- Spur gear for a construction kit, module 1, 20° pressure angle, 24 teeth.
- In one place five of them run in a row on axles 24 mm apart. In another, one meshes with a 16-tooth gear at 20 mm and drives a bucket's screw shaft.
- Axle: 4.8 mm cross section with 1.84 mm ribs; the gear must slide on by hand and carry torque.
- It occupies one 8 mm cell along the axle, and other pieces may touch it on both sides.
- Torque: up to 0.12 N m. Speed: up to 330 rpm. No lubricant.
- 120,000 a year.

Both centre distances follow from a 12 mm pitch radius, so the tooth form is set; what remains is the body. Acetal runs dry against itself at this speed, and moulding gives the teeth without cutting.

The toothed rim is 5 mm wide. At 0.12 N m the tooth force is 10 N, about 6 MPa at the root, so the width is generous. A solid disc would shrink unevenly and pull the teeth out of round. Ring-shaped recesses on both sides therefore leave a 1.6 mm web and a 1.3 mm rim under the tooth roots.

The hub is 7.2 mm across and 7.8 mm long. It fills the cell, so neighbours rub on the hub and not on the teeth. The keyed hole grips over only 0.6 mm in its middle and widens toward both ends, which lets the axle start easily from either side. Each tooth is thinned a little for backlash, because the axles' holes have play.

The part in CadQuery (millimetres):

```python
"""Gear 24."""

import math
import cadquery as cq

GRID = 8.0
BEAM_T = 7.8
AXLE_D = 4.8
AXLE_RIB = 1.84
AXLE_GRIP, AXLE_SEAT = 0.03, 0.6  # a keyed hole nips the tips of the ribs by so much, over this length only: an axle slides in it with about 10 N. The moulds of such kits hold 0.01
AXLE_FLANK_PLAY, AXLE_MOUTH_PLAY = 0.04, 0.12  # over the ribs' flanks there; all round at the mouths
BUSH_D = 7.2
DRAFT = 0.6
SLOPE = math.tan(math.radians(DRAFT))
MODULE, PRESSURE, ADDENDUM, DEDENDUM, BACKLASH = 1.0, 20.0, 0.85, 1.2, 0.12
GEAR_W, GEAR_WEB, GEAR_RIM = 5.0, 1.6, 1.3


def turned(profile):
    """A solid of revolution about z from (radius, z) points."""
    return cq.Workplane("XZ").polyline(profile).close().revolve(360, (0, 0, 0), (0, 1, 0))


def keyed_hole():
    """An axle hole: a short waist that grips, with a lead-in from both ends."""
    taper = lambda waist, mouth: [(mouth / 2, -GRID / 2), (waist / 2, -AXLE_SEAT / 2), (waist / 2, AXLE_SEAT / 2), (mouth / 2, GRID / 2)]
    rib = taper(AXLE_RIB + AXLE_FLANK_PLAY, AXLE_RIB + AXLE_MOUTH_PLAY)
    outline = rib + [(-r, z) for r, z in rib[::-1]]
    slots = [cq.Workplane(plane).polyline(outline).close().extrude(AXLE_D, both=True) for plane in ("XZ", "YZ")]
    bore = turned([(0, -GRID / 2), *taper(AXLE_D - AXLE_GRIP, AXLE_D + AXLE_MOUTH_PLAY), (0, GRID / 2)])
    return slots[0].union(slots[1]).intersect(bore)


def toothed(workplane, teeth, flank):
    """An outline of teeth, the first on +x. flank: (radius, half angle) at the root, halfway and at the tip."""

    def spot(k, side, level):
        radius, half = flank[level]
        a = math.tau * k / teeth + side * half
        return radius * math.cos(a), radius * math.sin(a)

    outline = workplane.moveTo(*spot(0, -1, 0))
    for k in range(teeth):
        if k:
            outline = outline.lineTo(*spot(k, -1, 0))
        outline = (
            outline.threePointArc(spot(k, -1, 1), spot(k, -1, 2))
            .lineTo(*spot(k, 1, 2))
            .threePointArc(spot(k, 1, 1), spot(k, 1, 0))
        )
    return outline.close()


def spur_outline(workplane, teeth):
    pitch, involute = MODULE * teeth / 2, lambda a: math.tan(a) - a
    base = pitch * math.cos(math.radians(PRESSURE))
    half = lambda r: (math.pi * MODULE / 2 - BACKLASH) / (2 * pitch) + involute(math.radians(PRESSURE)) - involute(math.acos(min(base / r, 1)))
    return toothed(workplane, teeth, [(r, half(r)) for r in (pitch - DEDENDUM, pitch, pitch + ADDENDUM)])


def groove(r0, r1, floor, mouth):
    """A drafted ring-shaped recess."""
    lean = 2 * SLOPE * abs(mouth - floor)
    return turned([(r0 + lean, floor), (r1 - lean, floor), (r1, mouth), (r0, mouth)])


teeth = 24

inside = MODULE * teeth / 2 - DEDENDUM - GEAR_RIM
hub_r = BUSH_D / 2
hub_tip_r = hub_r - SLOPE * (BEAM_T - GEAR_W) / 2

hub = turned([
    (0, -BEAM_T / 2), (hub_tip_r, -BEAM_T / 2), (hub_r, -GEAR_W / 2),
    (hub_r, GEAR_W / 2), (hub_tip_r, BEAM_T / 2), (0, BEAM_T / 2),
])
recess = groove(hub_r + 0.05, inside, GEAR_WEB / 2, GEAR_W / 2)

result = (
    spur_outline(cq.Workplane("XY", origin=(0, 0, -GEAR_W / 2)), teeth)
    .extrude(GEAR_W)
    .union(hub)
    .cut(recess)
    .cut(recess.mirror("XY"))
    .cut(keyed_hole())
)
```
